- Stops a robot's elbow when it folds, and backs up a second stop. Angles and radii are about the elbow axis; angles run clockwise, seen from above the seat; heights are from the seat on the arm.
- A separate end block stands at 0° and pushes against this part with up to 11 kN.
- At 48.4° the elbow's lug must meet a bonded pad, 28 × 20 × 3 mm, also with 11 kN (1390 N m at 125 mm).
- The seat has M8 threads at 8° and 26° on a 125 mm radius. Round each, a 16 mm steel sleeve with a 1 mm chamfer stands 7 mm proud to take side load.
- The elbow sweeps past at height 26 mm and beyond radius 143 mm.
- Oil mist. 400 a year.

Both blows run along the arc, so the part is a solid curved bar between the end block and the pad. It spans radii 111 to 139 mm, which gives the pad its full 28 mm. At 22 mm high it passes 4 mm under the elbow. The pad's end is set back 3 mm, so that the rubber's face lies at 48.4°.

Screws alone would take the blow by friction. I give each sleeve a 16 mm bore, 7.5 mm deep, so steel bears on steel. The chamfers leave 5.5 mm of contact. Each sleeve takes half of the lug's push, 5.5 kN. The push also passes 19.6 mm beside the middle of the sleeves, which stand 39.1 mm apart, and so turns the bar: that adds 11 × 19.6/39.1 = 5.5 kN, at 59° to the first share on the sleeve at 26°, which takes 9.6 kN in all. 9,600/(16 × 5.5) = 109 MPa, which C45 carries easily.

The M8 heads are sunk 9.5 mm, below the top. The bar is milled from a sawn block and blackened.

The part in CadQuery (millimetres):

```python
"""J3 buffer, the elbow's stop. The origin is on the elbow axis at the seat's height, and z points away from the arm.
The bar is drawn with its middle at 90°: the brief's 0° lies at 114.2° here, and its 48.4° at 65.8°.
In J3_STOP, whose angles are the arm's own, the brief's 0° is 272°."""

import math
import cadquery as cq

J3_TRAVEL = (-85, 140)
CLEAR = {8: 9}


def polar(r, angle):
    return (r * math.cos(math.radians(angle)), r * math.sin(math.radians(angle)))


SHEAR_SLEEVE = dict(d=16, seat=7.5, lead=0.5)  # round each M8 of a stop, 85 kN in shear
PAD = dict(fold=3)
STOP = dict(high=22, sunk=9.5)
EL_LUG = (69, 138.5)  # the elbow's stop lug stands between these angles; the J3 stop sweeps the rest
J3_STOP = dict(inner=111, outer=139, front=EL_LUG[1] - J3_TRAVEL[0] + 0.1, middle=272, screws=[246, 264])
J3_STOP_R = (J3_STOP["inner"] + J3_STOP["outer"]) / 2
J3_BUFFER_TURN = (J3_STOP["front"] + J3_STOP["middle"]) / 2 - 90  # the buffer is drawn about its own middle
J3_BUFFER_SCREWS = [polar(J3_STOP_R, a - J3_BUFFER_TURN) for a in J3_STOP["screws"]]

inner, outer = J3_STOP["inner"], J3_STOP["outer"]
start = J3_STOP["front"] - J3_BUFFER_TURN
end = J3_STOP["middle"] - J3_BUFFER_TURN


def set_back(r):
    """The corner at radius r of the end that is set back by the thickness of its pad."""
    return polar(r, start + math.degrees(math.asin(PAD["fold"] / r)))


piece = (
    cq.Workplane("XY")
    .moveTo(*set_back(inner))
    .threePointArc(polar(inner, 90), polar(inner, end))
    .lineTo(*polar(outer, end))
    .threePointArc(polar(outer, 90), set_back(outer))
    .close()
    .extrude(STOP["high"])
)

# fixing
piece = (
    piece.faces(">Z")
    .workplane(origin=(0, 0, STOP["high"]))
    .pushPoints(J3_BUFFER_SCREWS)
    .cboreHole(CLEAR[8], 14, STOP["sunk"])
)

# shear sleeve
sleeves = (
    cq.Workplane("XY")
    .pushPoints(J3_BUFFER_SCREWS)
    .circle(SHEAR_SLEEVE["d"] / 2)
    .extrude(SHEAR_SLEEVE["seat"])
)
piece = (
    piece.cut(sleeves)
    .faces("<Z")
    .edges(cq.selectors.RadiusNthSelector(0))
    .chamfer(SHEAR_SLEEVE["lead"])
)

result = piece
```
